A robot's gripper has a long hollow beam under an adapter plate. One of these pieces on each side joins the two. Datum: the tool flange's axis and face, y along the beam, z away from the gripper.
- Adapter plate: 160 mm wide, y -95 to 180, z -15 to 3. Its edges have seven M6 threads at z -6, from y -77.5 to 162.5 in steps of 40.
- Beam: also 160 mm wide, z -65 to -15, with 6 mm side walls. M6 threads go through them at the same y, at z -34.
- Peak torque about the flange's axis: 612 N m, shared by the pair. Gripper and load weigh about 45 kg.
- Air hoses pass close to the edges and must not be cut.
- The beam comes off for repair.
- 800 a year.

The torque reaches the beam as a couple between its two sides: 612 / 0.16 = 3.8 kN along each plate, or about 550 N for each of the seven screws in a row. A flat plate in shear does this easily.

It is 275 mm long, the same as the adapter, and 50 mm deep. That covers both rows and leaves 9 mm above the upper one and 13 mm below the lower one. At 8 mm thick, an M6 x 14 screw fills the beam's 6 mm wall and does not stand out inside.

6061-T6 sheet is laser-cut to outline, with corners rounded to 2 mm. The fourteen 6.6 mm holes are drilled in a jig, so that both rows match their threads. The plates are then tumbled, because a sharp laser edge would wear through a hose.

CAD program (build123d, mm):

```python
"""Cheek plate, drawn lying flat: x here is the gripper's y, y here is its z, and the thickness runs from z 0 to 8."""

import math
from typing import NamedTuple
from build123d import *

PITCH = {3: 0.5, 4: 0.7, 5: 0.8, 6: 1, 8: 1.25, 10: 1.5, 12: 1.75, 16: 2, 20: 2.5}  # ISO 261
CLEARANCE = {3: 3.4, 4: 4.5, 5: 5.5, 6: 6.6, 8: 9, 10: 11, 12: 13.5, 16: 17.5, 20: 22}  # ISO 273
COUNTERBORE = {5: 10, 6: 11, 8: 14.5, 10: 18, 12: 20, 16: 26}
SIDES = {"+X": (1, 0, 0), "-X": (-1, 0, 0), "+Y": (0, 1, 0), "-Y": (0, -1, 0), "+Z": (0, 0, 1), "-Z": (0, 0, -1)}
LEAD_IN = 0.6


def grid(us, vs):
    return tuple((u, v) for u in us for v in vs)


def sign(side):
    return 1 if side[0] == "+" else -1


def point(side, at, spot=(0, 0)):
    """A spot is (y, z) on an X side, (x, z) on a Y side and (x, y) on a Z side."""
    u, v = spot
    return {"X": (at, u, v), "Y": (u, at, v), "Z": (u, v, at)}[side[1]]


def plane(side, at=0, spot=(0, 0)):
    return Plane(point(side, at, spot), x_dir=(0, 1, 0) if side[1] == "X" else (1, 0, 0), z_dir=SIDES[side])


def place(side, at=0, spot=(0, 0), spin=0):
    return plane(side, at, spot).location * Rot(0, 0, spin)


class Cut(NamedTuple):
    """Round features sunk from one side. kind: drill, tap, ream, spot (flat floor), pocket, or seat (a fit with a lead-in)."""
    kind: str
    side: str
    at: float
    spots: tuple
    d: float
    depth: float
    through: bool = False

    @property
    def drilled(self):
        """Diameter and full depth of the drill that goes first."""
        if self.kind == "tap":
            return round(self.d - PITCH[self.d] + 0.01, 1), self.depth + (0 if self.through else 2 * PITCH[self.d])
        stock, beyond = (0.1, 0.6) if self.d <= 4 else (0.2, 2) if self.d <= 13 else (0.5, 2)
        return (self.d - stock, self.depth + (0 if self.through else beyond)) if self.kind == "ream" else (self.d, self.depth)

    def passage(self, depth):
        """The tap drill's hole, carried on into the room behind."""
        return self._replace(kind="drill", d=self.drilled[0], depth=depth, through=True)

    @property
    def threads(self):
        return [{"male": False, "d": self.d, "pitch": PITCH[self.d], "from": point(self.side, self.at, s),
                 "to": point(self.side, self.at - sign(self.side) * self.depth, s)} for s in self.spots]


class Facing(NamedTuple):
    """A face milled flat between two corner spots."""
    side: str
    at: float
    low: tuple
    high: tuple
    stock: float = 10


class Bolts(NamedTuple):
    """A bolted joint. at: the joint face; side: toward the heads; wall: the thickness of a wall that is tapped through."""
    side: str
    at: float
    spots: tuple
    size: int
    grip: float
    length: float
    sink: float = 0
    wall: float = 0

    def level(self, height):
        return self.at + sign(self.side) * height

    def on(self, side, at):
        return self._replace(side=side, at=at)

    @property
    def holes(self):
        return Cut("drill", self.side, self.level(self.grip), self.spots, CLEARANCE[self.size], self.grip, True)

    @property
    def sinks(self):
        return Cut("spot", self.side, self.level(self.grip + self.sink), self.spots, COUNTERBORE[self.size], self.sink)

    @property
    def tapped(self):
        depth = self.wall or math.ceil(self.length - self.grip + 1.5 * PITCH[self.size])
        return Cut("tap", self.side, self.at, self.spots, self.size, depth, bool(self.wall))

    @property
    def seats(self):
        return [place(self.side, self.level(self.grip), s) for s in self.spots]


ADAPTER_SPAN, ADAPTER_FACES = (-95, 180), (-15, 3)
BEAM = (160, 50)
BEAM_WALLS = (6, 3)
CHEEK_SHEET, CHEEK_DEPTH = 8, 50
CHEEK_ROW = [sum(ADAPTER_SPAN) / 2 + 40 * k for k in range(-3, 4)]
CHEEK_SCREWS = [Bolts(side, sign(side) * BEAM[0] / 2, grid(CHEEK_ROW, (-6,)), 6, CHEEK_SHEET, 20) for side in ("-X", "+X")]
BEAM_SCREWS = [row._replace(spots=grid(CHEEK_ROW, (-34,)), length=14, wall=BEAM_WALLS[0]) for row in CHEEK_SCREWS]


def outline(corners, on=Plane.XY):
    """A closed sketch through corners (u, v), or (u, v, radius) where it is rounded."""
    with BuildSketch() as sketch:
        Polygon(*[c[:2] for c in corners], align=None)
        for u, v, radius in (c for c in corners if len(c) > 2):
            fillet(sketch.vertices().sort_by_distance((u, v, 0))[0], radius)
    return on * sketch.face()


def oblong(width, height, radius, centre=(0, 0)):
    return [(centre[0] + u * width / 2, centre[1] + v * height / 2, radius) for u, v in ((-1, -1), (1, -1), (1, 1), (-1, 1))]


def spin(profile, axis="Z", spot=(0, 0), mode=Mode.ADD):
    """Revolves a profile (r, position along the axis) about the axis through spot."""
    frame = plane("+" + axis, 0, spot)
    section = outline(profile, Plane(frame.origin, x_dir=frame.x_dir, z_dir=-frame.y_dir))
    return revolve(section, Axis(frame.origin, frame.z_dir), mode=mode)


def sketch_plane(axis, at):
    return {"X": Plane.YZ.offset(at), "Y": Plane.XZ.offset(-at), "Z": Plane.XY.offset(at)}[axis]


def prism(corners, start, end, axis="Z", mode=Mode.ADD):
    return extrude(outline(corners, sketch_plane(axis, start)), end - start, dir=SIDES["+" + axis], mode=mode)


def machine(*cuts):
    """Takes faces, seats and holes off the part being built."""
    cutters = []
    for cut in cuts:
        if isinstance(cut, Facing):
            (u0, v0), (u1, v1) = cut.low, cut.high
            cutters.append(prism([(u0, v0), (u1, v0), (u1, v1), (u0, v1)], cut.at, cut.at + sign(cut.side) * cut.stock, cut.side[1], Mode.PRIVATE))
            continue
        r, lead, (drill, deep) = cut.d / 2, LEAD_IN * (cut.kind == "seat"), cut.drilled
        profile = [(0, 0), *([(r + lead, 0)] if lead else []), (r, -lead), (r, -cut.depth)]
        if deep > cut.depth:
            profile += [(drill / 2, -cut.depth), (drill / 2, -deep), (0, -deep - drill / 2 * math.tan(math.radians(20)))]
        else:
            profile += [(0, -cut.depth)]
        cutter = spin(profile, mode=Mode.PRIVATE).solid()
        cutters += [place(cut.side, cut.at, spot) * cutter for spot in cut.spots]
    if cutters:
        add(cutters, mode=Mode.SUBTRACT)


def plate(corners, start, end, *cuts, axis="Z"):
    with BuildPart() as part:
        prism(corners, start, end, axis)
        machine(*cuts)
    return part.part


def through(spots, d, thickness):
    return Cut("drill", "+Z", thickness, tuple(spots), d, thickness, True)


CHEEK_HOLES = through(CHEEK_SCREWS[0].spots + BEAM_SCREWS[0].spots, CLEARANCE[6], CHEEK_SHEET)

corners = oblong(ADAPTER_SPAN[1] - ADAPTER_SPAN[0], CHEEK_DEPTH, 2, (sum(ADAPTER_SPAN) / 2, ADAPTER_FACES[1] - CHEEK_DEPTH / 2))

result = plate(corners, 0, CHEEK_SHEET, CHEEK_HOLES)
```
